Inside a fuse holder, this contact grips the upper cap of a 10 x 38 mm fuse and leads its current to the top terminal. Six a box, 120,000 a year.

Datum: the mounting rail's face at the holder's middle; x up, y forward.

- Fuse: the cap is 10.3 mm in diameter and 9.5 mm long. Grip it round (12.5, 46.4). The fuse's axis leans 20 degrees forward toward its top. The cap swings in from the front on a hinged carrier, and the grip also keeps that carrier shut.
- Terminal: centred at x 33.5, 8 mm long, with a throat 10.5 mm wide. An M5 screw presses on the contact's front, and a copper pin is drawn up against its back, at y 18.
- Case: 14.6 mm wide inside.

It carries 10.5 A continuously, in air up to about 65 °C. Fuses are changed by hand, so the grip must stay modest but not fade.

One piece should be both spring and conductor, because a joint between the two would add heat. Phosphor bronze does both, and silver plating keeps the contact resistance low. The volume suits a progressive die.

The jaws are 6 mm wide and 0.8 mm thick. They rise from a common base and narrow to 9.7 mm, so a 10.3 mm cap has to spread them. Bent 2 degrees further in before use, each presses with an estimated 12 N, to be measured. The contact lies 13.5 mm above the base, so the root sees 12 x 13.5 / 0.64 = 250 N/mm². Soft copper would take a set at that; spring bronze doesn't. The tips flare to 12 mm and lead the cap in.

From the base a tail 8 mm wide drops back to y 18 and runs out flat under the terminal screw, up to x 37.5, the terminal's full length. Its section of 8 x 0.8 = 6.4 mm² carries 10.5 / 6.4 = 1.6 A/mm². Inside bend radii are at least twice the thickness, against cracking.

CAD program (build123d, mm):

```python
"""Upper clip.

The origin is the middle of the grip on the fuse's axis, (12.5, 46.4) from the brief's datum.
x runs along the fuse toward its top and y out of the jaws' mouth, both turned 20 degrees from the brief's x and y.
"""

from build123d import *

TERMINAL = 33.5
CAGE_L = 8
PIVOT = (-17, 57)
FUSE_TILT = 20
FUSE = Pos(*PIVOT) * Rot(0, 0, FUSE_TILT) * Pos(8.5, -20)
CLIP_T, CLIP_R, CLIP_W = 0.8, 1.6, 6
CLIPS = {1: FUSE * Pos(15.6, 0), -1: FUSE * Pos(-15, 0) * Rot(0, 0, -90)}  # each flares toward where its cap comes from
JAWS = {1: [(-13, 6.8), (0.8, 5.2), (3.3, 6.4)], -1: [(-9.5, 6.5), (0, 5.05), (2.8, 6.2)]}  # drawn 0.3 and 0.4 into the caps; spread, their tips clear the case
TAIL, TAIL_W, TAIL_R = 18, 8, 2.4


def strip(points, thick, radius):
    """The section of a bent strip, from the corners of its middle line."""
    with BuildSketch() as section:
        with BuildLine():
            FilletPolyline(*points, radius=radius + thick / 2)
        trace(line_width=thick)
    return section.sketch


def jaw_line(side):
    return [(y, -z) for y, z in JAWS[side][::-1]] + JAWS[side]


def tail_line(side):
    """The middle of the upper (1) or lower (-1) clip's base and tail."""
    base, level = JAWS[side][0][0], TAIL + CLIP_T / 2
    knee, drop = ((6.5, base), 26.3) if side > 0 else ((5, base), -24.8)
    return [(-CLIP_W / 2, base), knee, *[tuple((CLIPS[side].inverse() * Pos(x, level)).position)[:2] for x in (drop, side * (TERMINAL + CAGE_L / 2))]]


side = 1

with BuildPart() as clip:  # the jaws are drawn into the cap that they press
    with BuildSketch(Plane.YZ):
        add(strip(jaw_line(side), CLIP_T, CLIP_R))
    extrude(amount=CLIP_W / 2, both=True)
    with BuildSketch():
        add(strip(tail_line(side), CLIP_T, TAIL_R))
    extrude(amount=TAIL_W / 2, both=True)

result = clip.part
```
